The rear panel of a desk robot's vest. Heights are above the desk, angles from the middle of the back.

- Torso under it: radius 51.9 mm at height 47.5, 49.1 mm at height 91.
- Lower edge sewn to a skirt at height 47.5; side edges sewn to the front panel at ±90 degrees.
- Speaker holes fill a circle of 12.1 mm radius round height 72 and must stay uncovered.
- Shoulder straps end in hook tape, which clings to it at height 85 to 91, between 59.5 and 66 degrees on each side.
- Arms at ±90 degrees: each has a flat back 32 mm wide, 49.4 mm from the axis at height 96 and leaning outward 6.5 degrees going down. Two 6 mm posts join it to the torso at heights 67 and 82.
- Edges must not fray in handling.
- Make 30,000 a year.

The torso narrows by only 2.8 mm in radius over this height, so a panel cut flat and shaped to a slight cone fits without darts. It is polyester cloth, 1 mm thick, with a looped outer face for the straps' hook tape; on a plain weave the hooks would not hold. Laser cutting melts and seals the edges, so they need no hem.

The cone's inside is 52.3 mm in radius at the bottom seam and tapers by 0.06 mm per mm, which leaves 0.1 to 0.6 mm over the shell. The neckline dips to height 59 in the middle. The speaker's circle ends at 59.9, so the grille stays clear.

The armholes start at height 63, below the lower posts. Under that level the cloth runs behind the arm, with about 0.8 mm to spare. The side seams lie there, and a lap would add 1 mm and press on the arm. So the panel has no seam allowance: its side and lower edges are sewn edge to edge with a flat zigzag stitch. Between neckline and armhole a narrow point rises to the straps on each side, and gives them cloth to cling to.

The part in CadQuery (millimetres):

```python
"""Vest back. z is the height above the desk; the middle of the back faces -Y."""

import math
import cadquery as cq

cloth_t = 1.0
vest_r = 52.3
vest_taper = 0.06
strap_z = 91
belt_z = 47.5
back_neckline = [(0, 59), (16, 62), (30, 73), (44, 85), (59, strap_z)]
armhole = [(0, 63), (9, 65), (15, 72), (19, 83), (24, strap_z)]
slope = lambda angle: math.tan(math.radians(angle))
vest_radius = lambda z: vest_r - vest_taper * (z - belt_z)


def cut_out(line, facing):
    """All above a neckline or armhole, cut square to the cloth; facing: degrees from the panel's middle."""
    points = [(-a, z) for a, z in line[:0:-1]] + line
    wires = []
    for reach in (20, 60):
        edge = [(reach * slope(a), z) for a, z in points]
        wires.append(
            cq.Workplane("XZ")
            .workplane(offset=reach)
            .spline(edge, parameters=list(range(len(edge))))
            .lineTo(edge[-1][0], strap_z + 5)
            .lineTo(edge[0][0], strap_z + 5)
            .close()
            .val()
        )
    loft = cq.Solid.makeLoft(wires, True)
    return cq.Workplane(obj=loft).rotate((0, 0, 0), (0, 0, 1), facing)


def cloth_cone(thickness):
    return (
        cq.Workplane("XZ")
        .polyline([
            (vest_r, belt_z),
            (vest_r + thickness, belt_z),
            (vest_radius(strap_z) + thickness, strap_z - 0.1),
            (vest_radius(strap_z), strap_z - 0.1),
        ])
        .close()
        .revolve(180, (0, 0, 0), (0, -1, 0))
    )


result = (
    cloth_cone(cloth_t)
    .cut(cut_out(back_neckline, 0))
    .cut(cut_out(armhole, 90))
    .cut(cut_out(armhole, -90))
)
```
